Inside a blimp's thin plastic gondola, one frame must hold the tilt gear and electrics in line.

Datum: inside floor, mid-width, below the tilt axis; x aft, y right, z up, in mm.

- Tilt axis: along y at z 30.7. Two bushes, 8 across and 9 long, with flange shoulders at y ±42. Hub between: 12 across.
- Servo: axis at x -27, z 30.7. Body 23 x 12, upright, its middle 5.5 above the axis; ears at y 0, output to the left, screws 28 apart. Stall torque 0.15 N·m.
- Gears: module 1, 18 teeth on the hub, 36 on the servo. Two motor leads pass over the servo to the hub and must keep off the gears; their plugs are 4.3 x 3.2.
- Controller: 50 x 50 board centred at x -77, underside at z 6.7, holes at ±21.5.
- Floor: 80 wide; screws at (-14, ±29) and (-107, 0), 3.2 mm peg holes at (-27, ±29).
- Left wall: leans out 10 degrees. Switch at x -116, 48 up the slope from the floor's underside, screws ±20 along the slope. A plug 11 above it pushes in with 10 N; the wall can't take this.

100 a year; light.

With every seat in one piece, the gears' centre distance of 27 mm needs no setting. The shape is too intricate for a cheap mould at 100 a year, so it is printed in PA12. A reamer then sizes both bush seats in line.

- A hollow beam, 13 mm wide and 14 mm high with 1 mm walls, joins the two bush posts. Holes in its floor let the powder out.
- The servo sits in a closed box 8 mm deep, with 0.2 mm of play. Ribs tie it to the beam against the gears' push of 0.15 / 0.018 / cos 20° = 8.9 N.
- Two rests hold the hub until the tubes are in.
- The board stands on four posts: two with pegs, two for screws.
- A seat behind the switch leads the plug's push into a 4 x 4 mm strut, about 107 mm long, down to the floor's far corner. It would buckle near 30 N (1.7 GPa, pinned ends), against about 13.5 N along it.

The part in CadQuery (millimetres):

```python
"""Cradle. One ribbed frame for both bushes, the servo, the controller and the switch. It is built up on the bench, drops onto two holes in the tub's floor and is screwed from below. The brief's datum lies at (19, 0, -117.7) here; the axes point the same way"""

import math
import cadquery as cq

TUB_DEPTH, TUB_FRONT, TUB_REAR, TUB_WIDTH = 118, -143, 62, 80  # at the floor
FRONT_LEAN, REAR_LEAN, SIDE_LEAN = 15, 39, 10
TUB_CORNER, TUB_EDGE, TUB_WALL = 32, 6, 0.3
RIM_FRONT = -188
RIM_REAR = 174
RIM_WIDTH = 154
FLOOR = TUB_WALL - TUB_DEPTH
SWITCH_X = -97
SWITCH_RISE = 48
SWITCH_SCREWS = 40
SWITCH_HOLE = 8
CHARGE_AT, CHARGE_HOLE = 11, 6  # the charging socket in the switch, above its slider
TUBE_X = 19
TUBE_Z = -87
BUSH_Y = 42
BUSH_D = 8
BOSS_D = 13
BOSS_LENGTH = 8
HUB_D = 12
MODULE = 1
PINION_TEETH = 18
WHEEL_TEETH = 36
LEAD_IN = 0.3
SERVO_X = TUBE_X - MODULE * (PINION_TEETH + WHEEL_TEETH) / 2
SERVO_LENGTH = 23
SERVO_WIDTH = 12
SERVO_MIDDLE = 5.5
SERVO_SCREWS = 28
SERVO_PLAY = 0.2
WEB, RIB, PILOT, SCREW_HOLE, POST_D = 1, 1.2, 1.7, 2.4, 5.2  # walls; holes and posts for 2.2 tapping screws
TOWER_DEPTH, SIDE_RIB_Y, LOW_RIB, HIGH_RIB, REST_Y, REST_PLAY, EYE_BORE, POWDER_HOLE = 8, 29, 10, 14, 20.3, 0.5, 6.5, 6
FLOOR_SCREWS, FLOOR_PEGS, PEG_HOLE = [(5, -SIDE_RIB_Y), (5, SIDE_RIB_Y), (-88, 0)], [(SERVO_X, -SIDE_RIB_Y), (SERVO_X, SIDE_RIB_Y)], 3.2
SEAT_WIDTH, SEAT_LENGTH, SEAT_RIB, STRUT, SHOE_LENGTH, SHOE_HEIGHT = 10, SWITCH_SCREWS + 8, 5, 4, 10, 5  # the switch's seat and its strut
STRUT_X = SWITCH_X - (SEAT_WIDTH + STRUT) / 2
BOARD_X = -58
BOARD_Z = -111
BOARD_HOLE = 2.4
BOARD_PITCH = 21.5
BOARD_SCREWS, BOARD_PEGS = ([(side * BOARD_PITCH, side * hand * BOARD_PITCH) for side in (1, -1)] for hand in (1, -1))


def sin(degrees):
    return math.sin(math.radians(degrees))


def cos(degrees):
    return math.cos(math.radians(degrees))


def tan(degrees):
    return math.tan(math.radians(degrees))


LEFT_WALL = cq.Plane((0, -TUB_WIDTH / 2, -TUB_DEPTH), (1, 0, 0), (0, -cos(SIDE_LEAN), -sin(SIDE_LEAN)))
SWITCH = cq.Plane(LEFT_WALL.toWorldCoords((SWITCH_X, SWITCH_RISE)), (1, 0, 0), LEFT_WALL.zDir)


def tub_body(inset):
    """The tub's drafted form, less an inset all round; it runs up past the rim."""
    low, high = inset - TUB_DEPTH, 25
    flare = lambda z, lean: (z + TUB_DEPTH) * tan(lean) - inset / cos(lean)
    bottom, top = (TUB_WIDTH / 2 + flare(z, SIDE_LEAN) for z in (low, high))
    across = (
        cq.Workplane("YZ")
        .polyline([(-bottom, low), (bottom, low), (top, high), (-top, high)])
        .close()
        .extrude(RIM_REAR - RIM_FRONT, both=True)
    )
    return (
        cq.Workplane("XZ")
        .polyline([
            (TUB_FRONT - flare(low, FRONT_LEAN), low), (TUB_REAR + flare(low, REAR_LEAN), low),
            (TUB_REAR + flare(high, REAR_LEAN), high), (TUB_FRONT - flare(high, FRONT_LEAN), high),
        ])
        .close()
        .extrude(RIM_WIDTH, both=True)
        .intersect(across)
        .edges(">>Z[1]").fillet(TUB_CORNER - inset)
        .faces("<Z").edges().fillet(TUB_EDGE - inset)
    )


SERVO_HOLES = [(0, SERVO_MIDDLE + way * SERVO_SCREWS / 2) for way in (-1, 1)]
TOWER_TOP = TUBE_Z + SERVO_HOLES[1][1] + 3
EYE = (SERVO_X, TOWER_DEPTH / 2, TOWER_TOP + EYE_BORE / 2)

post_y, tower, front, board_front = BUSH_Y - BOSS_LENGTH, SERVO_WIDTH + 2 * (SERVO_PLAY + RIB), FLOOR_SCREWS[-1][0], BOARD_X - BOARD_PITCH
floor = cq.Workplane("XY", origin=(0, 0, FLOOR))


def strip(start, end, width):
    """A round-ended strip of the floor between two points."""
    dx, dy = end[0] - start[0], end[1] - start[1]
    return (
        floor.moveTo((start[0] + end[0]) / 2, (start[1] + end[1]) / 2)
        .slot2D(math.hypot(dx, dy) + width, width, math.degrees(math.atan2(dy, dx)))
        .extrude(WEB)
    )


cradle = (
    floor.moveTo(SERVO_X - tower / 2, 0)
    .rect(TUBE_X - SERVO_X + (BOSS_D + tower) / 2, 2 * post_y, centered=(False, True))
    .extrude(WEB)
)
for side in (-1, 1):
    corner = (board_front, side * BOARD_PITCH)
    for end in ((SERVO_X, side * BOARD_PITCH), (front, 0)):
        cradle = cradle.union(strip(corner, end, POST_D + 2))
    cradle = cradle.union(strip((STRUT_X, side * post_y), (front, 0), POST_D))

# a box beam joins both posts, and ribs tie the servo's tower to it
cradle = cradle.union(floor.moveTo(SERVO_X, 0).rect(RIB, 2 * SIDE_RIB_Y + RIB).extrude(LOW_RIB))
for y in (-SIDE_RIB_Y, SIDE_RIB_Y):
    cradle = cradle.union(floor.moveTo(SERVO_X, y).rect(TUBE_X - SERVO_X, RIB, centered=(False, True)).extrude(LOW_RIB))
cradle = cradle.union(floor.pushPoints(FLOOR_SCREWS).circle(POST_D / 2).extrude(LOW_RIB))
cradle = cradle.union(floor.moveTo(TUBE_X, 0).rect(BOSS_D, 2 * post_y).extrude(HIGH_RIB))
for y in (RIB / 2, TOWER_DEPTH - RIB / 2):
    cradle = cradle.union(floor.moveTo(SERVO_X, y).rect(TUBE_X - SERVO_X, RIB, centered=(False, True)).extrude(HIGH_RIB))

# two posts with the seats of the bushes, and two rests that hold the pinion in line until the tubes are in
for side in (-1, 1):
    post = cq.Workplane("XZ", origin=(TUBE_X, side * post_y, TUBE_Z))
    gusset = (
        cq.Workplane("YZ", origin=(TUBE_X, 0, 0))
        .polyline([
            (side * post_y, FLOOR + WEB), (side * (post_y + RIB), FLOOR + WEB),
            (side * BUSH_Y, TUBE_Z - BOSS_D / 2 + 1), (side * post_y, TUBE_Z - BOSS_D / 2 + 1),
        ])
        .close()
        .extrude(RIB / 2, both=True)
    )
    rest = cq.Workplane("XZ", origin=(TUBE_X, side * REST_Y, TUBE_Z))
    cradle = (
        cradle
        .union(post.moveTo(0, (FLOOR - TUBE_Z) / 2).rect(BOSS_D, TUBE_Z - FLOOR).extrude(-side * RIB))
        .union(post.circle(BOSS_D / 2).extrude(-side * BOSS_LENGTH))
        .union(gusset)
        .union(
            rest.moveTo(0, (FLOOR - TUBE_Z - HUB_D / 4) / 2)
            .rect(HUB_D + 2.4, TUBE_Z - FLOOR - HUB_D / 4)
            .extrude(RIB / 2, both=True)
            .cut(rest.circle(HUB_D / 2 + REST_PLAY).extrude(RIB, both=True))
        )
    )

# a strut leads the charging plug's push from the switch's ribbed seat to a shoe in the floor's far corner
head, foot = SWITCH.toWorldCoords((STRUT_X - SWITCH_X, CHARGE_AT)), cq.Vector(STRUT_X, TUB_WIDTH / 2, FLOOR + WEB)
seat = cq.Workplane(SWITCH).workplane(offset=-TUB_WALL)
seat_plate = (
    seat.rect(SEAT_WIDTH, SEAT_LENGTH)
    .moveTo(0, CHARGE_AT).circle(CHARGE_HOLE / 2)
    .pushPoints([(0, -SWITCH_SCREWS / 2), (0, SWITCH_SCREWS / 2)]).circle(SCREW_HOLE / 2)
    .extrude(-RIB)
    .cut(seat.rect(CHARGE_HOLE - 2 * WEB, SWITCH_HOLE - 2 * WEB).offset2D(WEB).extrude(-RIB))
)
cradle = (
    cradle
    .union(
        cq.Workplane(cq.Plane(foot, (1, 0, 0), head - foot))
        .rect(STRUT, STRUT)
        .extrude((head - foot).Length + STRUT)
    )
    .union(floor.moveTo(STRUT_X, TUB_WIDTH / 2).rect(SHOE_LENGTH, TUB_WIDTH - 2 * post_y).extrude(SHOE_HEIGHT))
    .union(
        cq.Workplane(SWITCH)
        .moveTo(-(SEAT_WIDTH + RIB) / 2, -SWITCH_RISE / 2)
        .rect(RIB, SWITCH_RISE + SEAT_LENGTH)
        .extrude(-SEAT_RIB)
    )
    .intersect(tub_body(TUB_WALL))
    .union(seat_plate)
)

cradle = cradle.cut(
    cq.Workplane("XZ", origin=(TUBE_X, 0, TUBE_Z)).circle(BUSH_D / 2).extrude(RIM_WIDTH / 2, both=True)
)
for side in (-1, 1):
    cradle = cradle.cut(
        cq.Solid.makeCone(
            BUSH_D / 2 + LEAD_IN, BUSH_D / 2, LEAD_IN,
            cq.Vector(TUBE_X, side * BUSH_Y, TUBE_Z), cq.Vector(0, -side, 0),
        )
    )
powder_y = post_y - BOSS_D / 2
cradle = (
    cradle
    .cut(
        cq.Workplane("XY", origin=(TUBE_X, 0, FLOOR + WEB))
        .box(BOSS_D - 2 * WEB, 2 * (post_y - RIB), HIGH_RIB - 2 * WEB, centered=(True, True, False))
    )
    # the powder runs out here
    .cut(floor.pushPoints([(TUBE_X, -powder_y), (TUBE_X, powder_y)]).circle(POWDER_HOLE / 2).extrude(WEB))
)

# the servo's tower is a closed box, whose pocket sets the gears' centre distance; an eye on top keeps the motors' leads off the gears
tower_base = floor.moveTo(SERVO_X, TOWER_DEPTH / 2)
servo = cq.Workplane("XZ", origin=(SERVO_X, 0, TUBE_Z))
lead_width, lead_length = (size + 2 * (SERVO_PLAY + LEAD_IN) for size in (SERVO_WIDTH, SERVO_LENGTH))
eye = cq.Workplane("YZ", origin=EYE)
cradle = (
    cradle
    .union(tower_base.rect(tower, TOWER_DEPTH).extrude(TOWER_TOP - FLOOR))
    .cut(
        tower_base.rect(tower - 2 * RIB, TOWER_DEPTH - 2 * RIB)
        .extrude(TUBE_Z + SERVO_HOLES[0][1] - 3 - FLOOR)
    )
    .cut(
        servo.moveTo(0, SERVO_MIDDLE)
        .rect(SERVO_WIDTH + 2 * SERVO_PLAY, SERVO_LENGTH + 2 * SERVO_PLAY)
        .pushPoints(SERVO_HOLES).circle(PILOT / 2)
        .extrude(-TOWER_DEPTH)
    )
    .cut(
        cq.Workplane("XY", origin=(SERVO_X, 0, TUBE_Z + SERVO_MIDDLE))
        .wedge(
            lead_width, LEAD_IN, lead_length,
            LEAD_IN, LEAD_IN, lead_width - LEAD_IN, lead_length - LEAD_IN,
            centered=(True, False, True),
        )
    )
    .union(
        eye.circle(EYE_BORE / 2 + WEB).extrude(RIB, both=True)
        .union(eye.moveTo(0, -EYE_BORE / 2).rect(TOWER_DEPTH - RIB, RIB).extrude(RIB, both=True))
        .cut(eye.circle(EYE_BORE / 2 - 0.1).extrude(2 * RIB, both=True))
    )
)

# four posts under the controller
board = cq.Workplane("XY", origin=(BOARD_X, 0, FLOOR))
cradle = cradle.union(board.pushPoints(BOARD_SCREWS + BOARD_PEGS).circle(POST_D / 2).extrude(BOARD_Z - FLOOR))
for x, y in BOARD_PEGS:
    cradle = cradle.union(
        cq.Workplane(obj=cq.Solid.makeCone(BOARD_HOLE / 2 - 0.1, BOARD_HOLE / 2 - 0.4, 2.5, cq.Vector(BOARD_X + x, y, BOARD_Z)))
    )
cradle = (
    cradle
    .cut(board.pushPoints(BOARD_SCREWS).circle(PILOT / 2).extrude(BOARD_Z - FLOOR))
    .cut(floor.pushPoints(FLOOR_SCREWS).circle(PILOT / 2).extrude(LOW_RIB))
)
for x, y in FLOOR_PEGS:
    cradle = cradle.union(
        cq.Workplane(obj=cq.Solid.makeCone(PEG_HOLE / 2 - 0.4, PEG_HOLE / 2 - 0.05, WEB, cq.Vector(x, y, FLOOR - WEB)))
    )

result = cradle
```
